Design the cover that closes a pump head over its two valves and leads gas to two hoses. Datum: the head's flat top, on its axis; y points up.

- Valves, flush in the head at x ±12: 1 mm rubber, rim 21 mm outside and 14 mm inside, with an 8 mm flap hinged at its +y side. At x +12 the flap opens into the head and shuts against your inlet. At x -12 it opens towards you and needs 1.5 mm of room.
- A steel plate, 75 mm square, presses on the cover 3.5 mm above the datum. It is slotted 10.6 mm wide at x ±12 from y -6.5 upward.
- Its screws run in 8 mm spacers at x ±26.5, y ±31.5.
- The head has a 4 mm locating hole, 3.5 mm deep, at y -25.
- Hoses: 7 mm bore, leaving upward.

Vacuum to 0.85 bar; ethanol and bleach vapour. 2,000 a year.

Ducts, barbs and seats in one piece call for injection moulding, and the vapours for a fluoropolymer. ETFE gives both.

The plate is 75 mm square and 3.5 mm thick, as the steel above it demands. Two ducts, 9.4 mm wide, stand up through the slots and end in barbed tails 16 mm long. Their bores widen towards the tips, so straight pins draw out upward.

Over each valve's rim runs a narrow bead 0.25 mm high. It seals on a line, with far less force than a flat face would need. A second bead, 0.15 mm high, rings the inlet and preloads its flap.

The outlet flap lifts into a pocket 14 mm wide and 1.5 mm deep. Its gas hole sits 4.8 mm towards the hinge, over the flap's root, where the lifted flap cannot cover it.

The spacer holes have at least 0.15 mm of clearance all round. A 3.8 mm peg at y -25 prevents fitting the cover upside down.

The part in CadQuery (millimetres):

```python
"""Head cover. The origin is on the head's axis, 18 mm below the datum: the head's flat top lies at z = HEAD_TOP."""

import cadquery as cq

HEAD_SUNK = 1.5
SPACER_D, SPACER_L = 8, 20
COVER, COVER_TOP = 75, HEAD_SUNK + SPACER_L
HEAD_TOP, DUCT_Z = COVER_TOP - 3.5, COVER_TOP + 2.5
DUCT_W = 9.4
DUCT_START = -5.5
HEAD_SCREWS = [(x, y) for y in (-31.5, 31.5) for x in (-26.5, 26.5)]
VALVE_X = 12
VALVE_D = 21
VALVE_BEAD = 0.25
FLAP_D, SEAT_D, POCKET_D, POCKET_H = 8, 4, 14, 1.5
PEG_Y = -25
RISERS = [(VALVE_X, 0), (-VALVE_X, 4.8)]  # the outlet's lies over the flap's root, where the flap can't cover it
BARB_L = 16


def turned(plane, origin, *profile):
    """A solid of revolution through corners (r, z)."""
    return cq.Workplane(plane, origin=origin).polyline(profile).close().revolve(360, (0, 0, 0), (0, 1, 0))


def cone(plane, origin, r0, z0, r1, z1):
    return turned(plane, origin, (0, z0), (r0, z0), (r1, z1), (0, z1))


def barbs(start, end, root=3.55, crest=4, count=3):
    """Profile of a hose tail from its foot to its tip; as given, for hose of 7 mm bore."""
    step = (end - start) / (count + 0.5)
    teeth = [(r, end - k * step) for k in range(count, 0, -1) for r in (root, crest)]
    return [(root, start), *teeth, (root, end)]


def bead(r, foot, tip):
    """Profile of a sealing bead, from inside outward."""
    return [(r - 0.6, foot), (r - 0.25, tip), (r + 0.25, tip), (r + 0.6, foot)]


cover = (
    cq.Workplane("XY", origin=(0, 0, COVER_TOP))
    .placeSketch(cq.Sketch().rect(COVER, COVER).vertices().fillet(10))
    .extrude(HEAD_TOP - COVER_TOP, taper=1)
)
for x, y in HEAD_SCREWS:
    cover = cover.cut(cone("XZ", (x, y, 0), SPACER_D / 2 + 0.2, HEAD_TOP, SPACER_D / 2 + 0.15, COVER_TOP))

duct_foot = (DUCT_W / 2, COVER_TOP - DUCT_Z)
duct_top = (DUCT_W / 2 - 0.2, 4.6)
duct_section = (
    cq.Sketch()
    .polygon([duct_foot, duct_top, (-duct_top[0], duct_top[1]), (-duct_foot[0], duct_foot[1]), duct_foot])
    .vertices(">Y")
    .fillet(4)
)
for x in (-VALVE_X, VALVE_X):
    axis = (x, 0, DUCT_Z)
    duct = (
        cq.Workplane("XZ", origin=(x, DUCT_START, DUCT_Z))
        .placeSketch(duct_section)
        .extrude(DUCT_START - COVER / 2)
    )
    tail = turned("XY", axis, (0, COVER / 2), *barbs(COVER / 2, COVER / 2 + BARB_L), (0, COVER / 2 + BARB_L))
    cover = (
        cover.union(duct)
        .union(tail)
        .union(cone("XY", axis, 4.1, COVER / 2 - 1, 4.1, COVER / 2))
        .cut(cone("XY", axis, 2.25, -3, 2.8, COVER / 2 + BARB_L))
    )

for x, y in RISERS:
    cover = cover.cut(cone("XZ", (x, y, 0), SEAT_D / 2, HEAD_TOP, SEAT_D / 2 - 0.1, DUCT_Z))

# the outlet flap lifts into it
pocket = cq.Workplane("XY", origin=(-VALVE_X, 0, HEAD_TOP)).circle(POCKET_D / 2).extrude(POCKET_H)
cover = cover.cut(pocket)

for x in (-VALVE_X, VALVE_X):  # narrow beads seal the valves' rims without bowing the head
    cover = cover.union(turned("XZ", (x, 0, HEAD_TOP), *bead((VALVE_D + POCKET_D) / 4, 0, -VALVE_BEAD)))

# raised seat, which preloads the inlet flap
cover = cover.union(turned("XZ", (VALVE_X, 0, HEAD_TOP), *bead((FLAP_D + SEAT_D) / 4, 0, -0.15)))

peg = cq.Workplane("XY", origin=(0, PEG_Y, HEAD_TOP)).circle(SEAT_D / 2 - 0.1).extrude(-2.5)
cover = cover.union(peg)

result = cover
```
